Please design the wheel that takes the motor's drive in a small servo, 100,000 a year. It turns at 3,400 rpm in grease.

The motor pinion has 11 teeth, module 0.3, 20°, profile shift +0.35, and gives 10 mN·m at stall. Its axis is 9.6 mm away and the reduction is 4.82:1. Those centres may come out nearly 0.1 mm close or wide.

The wheel carries its torque, just under 0.05 N·m, to a bronze pinion on the same axis. That pinion ends in stub teeth 3.65 mm across and 1.15 mm long, below a shoulder. Its end face must stay the lowest point, because it runs on a bush.

Height is tight. Counted from the pinion's end face, there is 0.15 mm free below and another wheel passes 1.55 mm above. Round the axis, 8.4 mm radius is free. The gear is tilted into place through a window in the housing.

The ratio asks for 53 teeth. With a profile shift of −0.45 the tips are 16.2 mm across, inside the 16.8 that is free. Together with the pinion's shift it sets the mesh 0.03 mm open. The teeth are thinned by 0.04 as well, for centres that come close.

The tooth force is 10 / 1.65 = 6 N. On a face of 1 mm that is 6 / (1 × 0.3) = 20 MPa before the tooth's form factor, which brass C360 bears easily. So the wheel can be a plain disc 1 mm thick, turned from bar and hobbed. It also tilts through the window more easily for being thin.

Against the shoulder it leaves the pinion's end 0.15 proud, and 0.4 mm free to the wheel above. The bore is 3.60, which is 0.05 under the stubs, so they bite into the brass and carry the torque. A 0.1 chamfer on the side where they enter guides them.

The model, in FreeCAD:

```python
"""First wheel. Heights count from its lower face, which lies 0.15 above the pinion's end face; the pinion enters from above."""

import FreeCAD as App
import Part
from FreeCAD import Vector
from math import acos, cos, pi, radians, sin, tan

FIRST_WHEEL = (0.3, 53, -0.45, 0.04)
PRESSURE_ANGLE = 20
FIRST_FACE = 1
FIRST_STUB = 3.65
BREAK = 0.1
STUB_TIGHT = 0.05


def tip_radius(gear):
    module, count, shift, _ = gear
    return module * (count / 2 + 1 + shift)


def teeth(gear):
    """Face of involute teeth, the first tooth on +X."""
    module, count, shift, backlash = gear
    pressure, pitch = radians(PRESSURE_ANGLE), module * count / 2
    base, root, tip = pitch * cos(pressure), pitch - module * (1.25 - shift), tip_radius(gear)
    thickness = module * (pi / 2 + 2 * shift * tan(pressure)) - backlash

    def flank(r, tooth, side):
        roll = acos(min(base / r, 1))
        a = 2 * pi * tooth / count + side * (thickness / (2 * pitch) + tan(pressure) - pressure - tan(roll) + roll)
        return Vector(r * cos(a), r * sin(a), 0)

    foot = max(base, root)
    middle = (foot + tip) / 2
    edges = []
    for k in range(count):
        if root < foot:
            edges.append(Part.LineSegment(flank(root, k, -1), flank(foot, k, -1)).toShape())
        edges.append(Part.Arc(flank(foot, k, -1), flank(middle, k, -1), flank(tip, k, -1)).toShape())
        edges.append(Part.Arc(flank(tip, k, -1), flank(tip, k, 0), flank(tip, k, 1)).toShape())
        edges.append(Part.Arc(flank(tip, k, 1), flank(middle, k, 1), flank(foot, k, 1)).toShape())
        if root < foot:
            edges.append(Part.LineSegment(flank(foot, k, 1), flank(root, k, 1)).toShape())
        edges.append(Part.Arc(flank(root, k, 1), flank(root, k + 0.5, 0), flank(root, k + 1, -1)).toShape())
    return Part.Face(Part.Wire(edges))


gear = FIRST_WHEEL
face = FIRST_FACE
hole = FIRST_STUB - STUB_TIGHT

part = teeth(gear).extrude(Vector(0, 0, face))
part = part.cut(Part.makeCylinder(hole / 2, face + 2, Vector(0, 0, -1)))

# upper rim of the hole
rim = [e for e in part.Edges if len(e.Vertexes) == 1 and e.CenterOfMass.z > face / 2]
part = part.makeChamfer(BREAK, rim)

result = part
Part.show(result)
```
